A toy aircraft of 45 g stands on four of these feet, and each also cushions the lower end of a motor, so 400,000 are needed a year. Taking heights from the floor on the motor's axis, the foot holds the pod's rim at 3.4 mm; the pod has a recess 6.3 mm across up to 4.0, a floor from 4.0 to 4.8 with a 5.4 mm hole, and above it a space 6.1 mm across, with the flat end of a 7 mm motor can at 5.9. It goes in from below by hand once the motor is in place, must stay in through hard landings on indoor floors, and carries 12.5 N when a child leans on the aircraft.

The foot has to pass a hole smaller than its own head and then press on the motor, so it is compression-moulded in silicone.

A flange 6.2 mm across seats in the recess, and a 5.4 mm neck fills the hole. The head is 6 mm across, 0.3 mm wider than the hole on each side. It tapers to 4.6 mm at the top as a lead-in. A blind hole from 1.7 mm up, 2.6 mm wide at its foot, makes the head hollow so that it can fold inward. The same softness lets it strip from the mould.

The head's free height is 6.3 mm, so the can at 5.9 squeezes it by 0.4 mm.

The pod's floor bears on the flange outside the 5.4 mm neck and shears it there: 12.5 N / (π x 5.4 x 0.6) = 1.2 MPa. Silicone will give visibly under that; check that it springs back and stays buttoned in.

The model, in OpenSCAD:

```openscad
// Foot.

$fn = 96;

WALL = 0.8;
POD_Z = 3.4;
POD_TOP = 19;
CAP_H = 4.4;
MOTOR_L = 16.7;
MOTOR_TOP = POD_TOP + CAP_H - WALL;
MOTOR_Z = MOTOR_TOP - MOTOR_L;
FOOT_D = 4.6;
FOOT_FLANGE = 6.2;
FOOT_NECK = 5.4;
FOOT_HEAD = 6;
FOOT_HOLE = 2.6;  // the hole for the neck lets the motor's plug through
FOOT_SQUEEZE = 0.4;
FLANGE_Z = POD_Z + 0.6;
POD_FLOOR_Z = POD_Z + 1.4;

eps = 0.01;

function xy(p) = [p[0], p[1]];
function unit(v) = v / norm(v);

// The arc that rounds corner p between its neighbours a and b
function rounded(a, p, b, r, steps = 24) =
    let (
        u = unit(a - p),
        v = unit(b - p),
        half = acos(u * v) / 2,
        centre = p + unit(u + v) * r / sin(half),
        from = p + u * r / tan(half) - centre,
        start = atan2(from[1], from[0]),
        sweep = sign(cross(p - a, b - p)) * (180 - 2 * half)
    )
    [for (i = [0 : steps])
        let (angle = start + sweep * i / steps)
        centre + r * [cos(angle), sin(angle)]];

// A profile of (radius, z) revolved about Z; a third number rounds that corner.
module turned(profile) {
    n = len(profile);
    rotate_extrude()
        polygon([for (i = [0 : n - 1])
            let (p = profile[i])
            each len(p) == 3
                ? rounded(xy(profile[(i + n - 1) % n]), xy(p), xy(profile[(i + 1) % n]), p[2])
                : [p]]);
}

module foot() {
    top = MOTOR_Z + FOOT_SQUEEZE;
    difference() {
        // The flange, the neck, and the hollow head that buttons through the pod's floor and cushions the motor
        turned([
            [0, 0],
            [FOOT_D / 2 - 0.1, 0, 0.6],
            [FOOT_D / 2, POD_Z],
            [FOOT_FLANGE / 2, POD_Z],
            [FOOT_FLANGE / 2, FLANGE_Z],
            [FOOT_NECK / 2, FLANGE_Z],
            [FOOT_NECK / 2, POD_FLOOR_Z],
            [FOOT_HEAD / 2, POD_FLOOR_Z],
            [FOOT_HEAD / 2, POD_FLOOR_Z + 0.3],
            [FOOT_D / 2, top],
            [0, top]
        ]);
        turned([
            [0, POD_Z / 2],
            [FOOT_HOLE / 2, POD_Z / 2, 0.5],
            [FOOT_HOLE / 2 + 0.3, top],
            [FOOT_HOLE / 2 + 0.3, top + eps],
            [0, top + eps]
        ]);
    }
}

foot();
```
